An outdoor air conditioner, built 400 times a year, needs a lower front cover that admits 2300 m³/h to a 434 × 318 mm filter centred 495 mm up, stops a 12 mm finger, and comes off forward while the upper cover stays on. From the bottom centre and the 570 mm wide casing's front plane, the filter reaches 38 mm forward, the covers' common face lies 40 mm forward, the upper cover begins 846.5 mm up, and M5 nuts sit in lugs sloping back 14.1° at ±273 mm, 26 mm forward, 41 and 812 mm up. Two 5 mm pins hang from the upper cover at ±170 mm, 20 mm behind the face; a warning plate takes four 3 mm rivets in 3.2 mm holes, 142 × 82 mm apart, about a point 40 mm right and 244 mm up; and a blanking plug needs a notch 20 high and 17 deep in the left rear edge, 344 mm up.

The grille decides the process. It has 28 staggered rows of ten slots, and a turret punch makes each of the 280 in one stroke, where a laser would have to pierce every one. The sheet is 1 mm DC01, then bent, brushed at its edges and powder-coated.

Slots 6 mm high stop a finger. They leave 28 × 365 × 6 = 61 300 mm² open, so the air enters at 0.64 / 0.0613 = 10.4 m/s. That is brisk and costs fan pressure.

The front is flat for 435 mm, then bevelled at the lugs' angle, so the four screws pull square. The returns stand 0.3 mm outside the casing on each side. Flanges 38 mm deep close top and bottom and stiffen the sheet.

In the top flange, two notches 12 mm wide run out to the rear edge. The cover can therefore be drawn straight forward past the upper cover's pins.

The part in build123d (millimetres):

```python
"""Lower cover. The origin is the bottom centre of its face, and y runs to the rear: the casing's front plane lies at y = 40.

DEPTH and CASE_DEPTH count from the wall of the cabinet that the air conditioner hangs on.
"""

from math import atan2, cos, degrees, radians, sin, tan
from build123d import *

UP = (Align.CENTER, Align.CENTER, Align.MIN)
LEFT = (-1, 0, 0)
RIGHT = (1, 0, 0)
FRONT = (0, -1, 0)
REAR = (0, 1, 0)
ABOVE = (0, 0, 1)
BOTH = (-1, 1)
WIDTH = 570
DEPTH = 385
HALF = WIDTH / 2
CASE_DEPTH = 345  # from the cabinet wall to the seam of the front covers
BRUSHED = 0.2  # cut edges of sheet and tube that a hand can meet are broken so far before coating
M5_CLEAR = 6
RIVET_HOLE = 3.2
FACE_WIDTH = 435  # the flat of the covers, between the bevels
BEVEL_DEPTH = 17
BEVEL = degrees(atan2(BEVEL_DEPTH, HALF - FACE_WIDTH / 2))
COVER_T, COVER_PLAY, SEAM = 1, 0.3, 1
COVER_DEPTH = DEPTH - CASE_DEPTH - SEAM
COVER_LIP = 38
SPLIT_Z = 846
COVER_SCREW_Z = (41, 812, 1275)
COVER_SCREW_IN = 12  # along the bevel, from the corner
COVER_PIN_X, COVER_PIN_IN, PIN_NOTCH = (-170, 170), 20, 12
NOTCH_Z, NOTCH_HEIGHT, NOTCH_DEPTH = 344, 20, 17
GRILLE_WIDTH = 410
SLOT_LENGTH, SLOT_HEIGHT, SLOT_PITCH, SLOT_ROW_PITCH = 38, 6, 43, 10.2
LOWER_GRILLE_Z, LOWER_ROWS = 493, 28
EX_PLATE, EX_PLATE_AT, EX_RIVETS = (158, 98, 1), (40, 244), (142, 82)


def seat(point, way):
    """A place whose z axis points along way."""
    return Location(Plane(origin=point, z_dir=way))


def frame(origin, x_dir, z_dir):
    return Location(Plane(origin, x_dir, z_dir))


def corners(size):
    return [(i * size[0] / 2, j * size[1] / 2) for j in BOTH for i in BOTH]


def within(place, seats):
    """Seats of the product, in the coordinates of the piece that stands at place."""
    return [place.inverse() * at for at in seats]


def on_bevel(side, z):
    corner = Vector(side * HALF, BEVEL_DEPTH - DEPTH, z)
    along = Vector(-side * cos(radians(BEVEL)), -sin(radians(BEVEL)))
    return seat(corner + along * COVER_SCREW_IN, (side * sin(radians(BEVEL)), -cos(radians(BEVEL)), 0))


LOWER_COVER = Pos(0, -DEPTH, 0)
FACE = frame((0, -DEPTH, 0), RIGHT, FRONT)
COVER_SCREWS = [on_bevel(s, z) for z in COVER_SCREW_Z for s in BOTH]
PLATE_RIVETS = [FACE * Pos(EX_PLATE_AT) * Pos(x, y, EX_PLATE[2]) for x, y in corners(EX_RIVETS)]


def flange(length, leg, t):
    """A square bend of inner radius t along x with its leg up z; leg is a height, or the leg's outline."""
    if not isinstance(leg, list):
        leg = [(-length / 2, 2 * t), (length / 2, 2 * t), (length / 2, leg), (-length / 2, leg)]
    with BuildPart() as bent:
        with BuildSketch(Plane.YZ):
            with Locations((2 * t, 2 * t)):
                Circle(2 * t)
                Circle(t, mode=Mode.SUBTRACT)
            Rectangle(2 * t, 2 * t, align=Align.MIN, mode=Mode.INTERSECT)
            with Locations((2 * t, 0)):
                Rectangle(t, t, align=Align.MIN)
        extrude(amount=length / 2, both=True)
        with BuildSketch(Plane.XZ):
            Polygon(*leg, align=None)
        extrude(amount=t, dir=REAR)
    return bent.part


def cut_outline(panel):
    """The cut edges round both sides of a panel, followed from its web through the bends."""
    faces = panel.faces()
    skin, cut = list(faces.sort_by(SortBy.AREA)[-2:]), []
    for face in skin:
        for edge in face.outer_wire().edges():
            beyond = next(other for other in faces if other != face and edge in other.edges())
            if beyond.normal_at(edge @ 0.5).get_angle(face.normal_at(edge @ 0.5)) > 1:
                cut.append(edge)
            elif beyond not in skin:
                skin.append(beyond)
    return cut


def punched(size, t, edge_break):
    """An oblong opening in a sheet that lies on z = 0, with its edge broken on that side."""
    with BuildPart() as opening:
        Box(*size, 2 * t, align=UP)
        if edge_break:
            with BuildSketch():
                Rectangle(*[side + 2 * edge_break for side in size])
            extrude(amount=edge_break, taper=45)
    return opening.part


def strip(points, t):
    """The section of a sheet that lies left of a line through points, bent at an inner radius of t."""
    points = [Vector(p) for p in points]
    ways = [(b - a).normalized() for a, b in zip(points, points[1:])]
    lefts = [Vector(-w.Y, w.X) for w in (ways[0], *ways, ways[-1])]
    others = [p + (a + b) * (t / (1 + a.dot(b))) for p, a, b in zip(points, lefts, lefts[1:])]
    with BuildSketch() as section:
        Polygon(*points, *others[::-1], align=None)
        for point, other, a, b in zip(points[1:], others[1:], ways, ways[1:]):
            outside, inside = (point, other) if a.cross(b).Z > 0 else (other, point)
            fillet(section.vertices().sort_by_distance(inside)[0], t)
            fillet(section.vertices().sort_by_distance(outside)[0], 2 * t)
    return section.sketch


def grille_slots(rows):
    """x, z and length of each slot about the grille's middle; each row ends in a short slot, left and right in turn."""
    count = GRILLE_WIDTH // SLOT_PITCH
    short = GRILLE_WIDTH - count * SLOT_PITCH
    row = [((SLOT_LENGTH - GRILLE_WIDTH) / 2 + k * SLOT_PITCH, SLOT_LENGTH) for k in range(count)] + [((GRILLE_WIDTH - short) / 2, short)]
    return [(x * (-1) ** r, ((rows - 1) / 2 - r) * SLOT_ROW_PITCH, length) for r in range(rows) for x, length in row]


def cover_lip():
    """Outline of the flanges that close a cover's ends, inside its bevels."""
    root, wide = FACE_WIDTH / 2 - 3, HALF - COVER_T - 0.2
    shoulder = COVER_T + 0.5 + (wide - FACE_WIDTH / 2) * tan(radians(BEVEL))
    right = [(root, 2 * COVER_T), (root, 3 * COVER_T), (wide, shoulder), (wide, COVER_LIP)]
    return right + [(-x, y) for x, y in right[::-1]]


def front_cover(place, height, grille_z, rows, edge_break):
    wide, root = HALF + COVER_PLAY, 2 * cover_lip()[0][0]
    right = [(FACE_WIDTH / 2, 0), (wide, (wide - FACE_WIDTH / 2) * tan(radians(BEVEL))), (wide, COVER_DEPTH)]
    slots = grille_slots(rows)
    with BuildPart() as cover:
        extrude(strip([(-x, y) for x, y in right[::-1]] + right, COVER_T), height, dir=ABOVE)
        with Locations(frame((0, 0, 0), LEFT, REAR), frame((0, 0, height), RIGHT, REAR)):
            Box(root + 2 * COVER_T, 6 * COVER_T, 2 * COVER_T, mode=Mode.SUBTRACT)
            add(flange(root, cover_lip(), COVER_T))
        if edge_break:
            chamfer(cut_outline(cover.part), edge_break)
        for length in sorted({slot[2] for slot in slots}):
            with Locations(*[(x, 0, grille_z - place.position.Z + z) for x, z, size in slots if size == length]):
                add(punched((length, SLOT_HEIGHT), COVER_T, edge_break), rotation=(-90, 0, 0), mode=Mode.SUBTRACT)
        with Locations(*within(place, COVER_SCREWS)):
            Cylinder(M5_CLEAR / 2, 8, mode=Mode.SUBTRACT)
    return cover.part


edge_break = BRUSHED

with BuildPart() as cover:
    add(front_cover(LOWER_COVER, SPLIT_Z - SEAM / 2, LOWER_GRILLE_Z, LOWER_ROWS, edge_break))
    with Locations(*[(x, COVER_PIN_IN - PIN_NOTCH / 2, SPLIT_Z) for x in COVER_PIN_X]):  # it comes off past the pins, for the filter
        Box(PIN_NOTCH, COVER_LIP, 10, align=(Align.CENTER, Align.MIN, Align.CENTER), mode=Mode.SUBTRACT)
    with Locations(*within(LOWER_COVER, PLATE_RIVETS)):
        Cylinder(RIVET_HOLE / 2, 10, mode=Mode.SUBTRACT)
    with Locations((-HALF, COVER_DEPTH, NOTCH_Z)):
        Box(6, 2 * NOTCH_DEPTH, NOTCH_HEIGHT, mode=Mode.SUBTRACT)  # way in for a supply from outside the cabinet

result = cover.part
```
